One leg of a radio arch stands on this part, which is bolted to the outer face of a bed rail 40 mm high. Along the rail's centre line, from the foremost fixing, M10 threads lie at 0, 90, 180 and 270 mm. At 45 mm the rail has a 22 mm cable hole, and the 40 mm square leg stands at the same place, leaning 5° aft. A 6 mm cable passes from leg to rail through a grommet with a 16 mm groove, made for an 8 mm wall. Crews pushing on the arch load each leg with 184 N m fore and aft. Mud and rain reach it, and 2,000 are needed a year.

A push along the robot tries to rock the leg, so the foot is long in that direction. Spread over 270 mm, the four bolts see at most about 0.6 kN each from the 184 N m.

The plate is S355, 306 × 36 mm and 8 mm thick. Beside the leg the moment bends it in its own plane to about 85 MPa. At 36 mm high it stays within the rail's 40 mm face, and 8 mm is the wall that the grommet's groove grips.

The leg stands midway between the first two bolts, whose centres are 25 mm from its sides, so a socket and a weld bead both have room. The 16 mm cable hole lies on the leg's axis, so the cable goes straight through into the rail and is never exposed. All five holes and the outline are laser cut together; the bolt holes are 11 mm.

The part in CadQuery (millimetres):

```python
"""Arch foot.

x runs aft from the plate's middle, so the foremost bolt is at x = -135; z is the thickness.
ARCH_BOLT_YS and ARCH_Y are measured aft from the middle of the robot's hull.
"""

import cadquery as cq

CLEAR = {3: 3.2, 4: 4.5, 5: 5.5, 6: 6.6, 8: 9, 10: 11, 12: 13, 16: 16.5, 20: 20.5}  # holes for screws
ARCH_BOLT_YS = (-460, -370, -280, -190)
ARCH_Y = -415
ARCH_PLATE_T = 8
ARCH_PLATE_H = 36
GROMMET = (12, 16, 21, 17.5, 2)


def plate(w, h, t, corner, *holes):
    """A rectangular plate standing on z = 0, with holes given as (diameter, places)."""
    piece = cq.Workplane("XY").rect(w, h).extrude(t)
    if corner:
        piece = piece.edges("|Z").fillet(corner)
    for d, spots in holes:
        piece = piece.cut(cq.Workplane("XY").pushPoints(spots).circle(d / 2).extrude(t))
    return piece


ARCH_PLATE_Y = (ARCH_BOLT_YS[0] + ARCH_BOLT_YS[-1]) / 2

result = plate(
    ARCH_BOLT_YS[-1] - ARCH_BOLT_YS[0] + ARCH_PLATE_H,
    ARCH_PLATE_H,
    ARCH_PLATE_T,
    5,
    (CLEAR[10], [(y - ARCH_PLATE_Y, 0) for y in ARCH_BOLT_YS]),
    (GROMMET[1], [(ARCH_Y - ARCH_PLATE_Y, 0)]),
)
```
